A toaster shows a bright metal band between its black plastic base and its coloured shell. Heights are from the base's ledge, on which the band stands.

- Ledge outline: 278 x 170 mm, with round ends of 83 mm radius and sides bowed at 868 mm.
- Behind the band the base has an upstand, 0.85 mm inside that outline and 18.5 mm high. It grows up to 0.3 mm a side when warm and must not strain the band.
- The shell comes down outside, its inner face 0.4 mm beyond the outline and its lower edge at 18 mm. No gap may show there.
- In the middle of the left end the upstand has a full-height slit, at least 2 mm wide. Behind it, 22 mm is free, measured from the outline.
- The band can be touched, so it needs an earth lead with an M4 ring terminal, hidden inside.
- It is wiped with damp cloths.
- 200,000 a year.

The band is a strip of constant height that has to close on itself out of sight and take an earth lead. I use 430 stainless, 0.5 mm thick, slit and brushed as strip and then curved to the base's plan. Constant height means no shaped blank.

It is 20 mm high, so 2 mm stands behind the shell's edge and no gap shows. Its outer face follows the ledge's outline. That leaves 0.35 mm between its inner face and the upstand, enough for the 0.3 mm that the base grows.

At the left end both ends turn inward through the slit, at 0.75 mm inside radius, and lie side by side as tabs reaching 17 mm in. A 4.2 mm hole through both, 8 mm from their ends, takes one 4 mm rivet. It closes the band and clamps the earth terminal, so nothing shows outside but a fine joint.

The model, in CadQuery:

```python
"""Band."""

import math
import cadquery as cq

LENGTH, WIDTH, END_R = 280, 172, 84
BAND_INSET = 1
BAND_T = 0.5
BAND_H = 20
BAND_TAB, BAND_EYE, BAND_HOLE = 18, 8, 4.2  # the band's tabs, and the rivet's place from their ends
END_X = LENGTH / 2 - END_R
SIDE_R = (END_X**2 + (WIDTH / 2) ** 2 - END_R**2) / (WIDTH - 2 * END_R)


def oval(inset=0):
    """The plan of the housing: two round ends and two gently bowed sides."""
    turn = math.asin(END_X / (SIDE_R - END_R))
    x, y = END_X + (END_R - inset) * math.sin(turn), (END_R - inset) * math.cos(turn)
    return (
        cq.Workplane("XY")
        .moveTo(x, -y)
        .threePointArc((LENGTH / 2 - inset, 0), (x, y))
        .threePointArc((0, WIDTH / 2 - inset), (-x, y))
        .threePointArc((inset - LENGTH / 2, 0), (-x, -y))
        .threePointArc((0, inset - WIDTH / 2), (x, -y))
        .close()
    )


def band_block(offset):
    """The block within the band's middle line, grown by offset."""
    # at the left end both the band's ends turn in as tabs, riveted together with an earth terminal
    slot = (
        cq.Workplane("XY")
        .center(-LENGTH / 2, 0)
        .rect(2 * BAND_TAB, BAND_T + 0.1 - 2 * offset)
        .extrude(BAND_H)
    )
    return (
        oval(BAND_INSET + BAND_T / 2 - offset)
        .extrude(BAND_H)
        .cut(slot)
        .edges("|Z")
        .edges("<X")
        .fillet(2 * BAND_T + offset)
    )


rivet_hole = (
    cq.Workplane("XZ", origin=(BAND_TAB - BAND_EYE - LENGTH / 2, 0, BAND_H / 2))
    .circle(BAND_HOLE / 2)
    .extrude(2 * BAND_T, both=True)
)

result = band_block(BAND_T / 2).cut(band_block(-BAND_T / 2)).cut(rivet_hole)
```
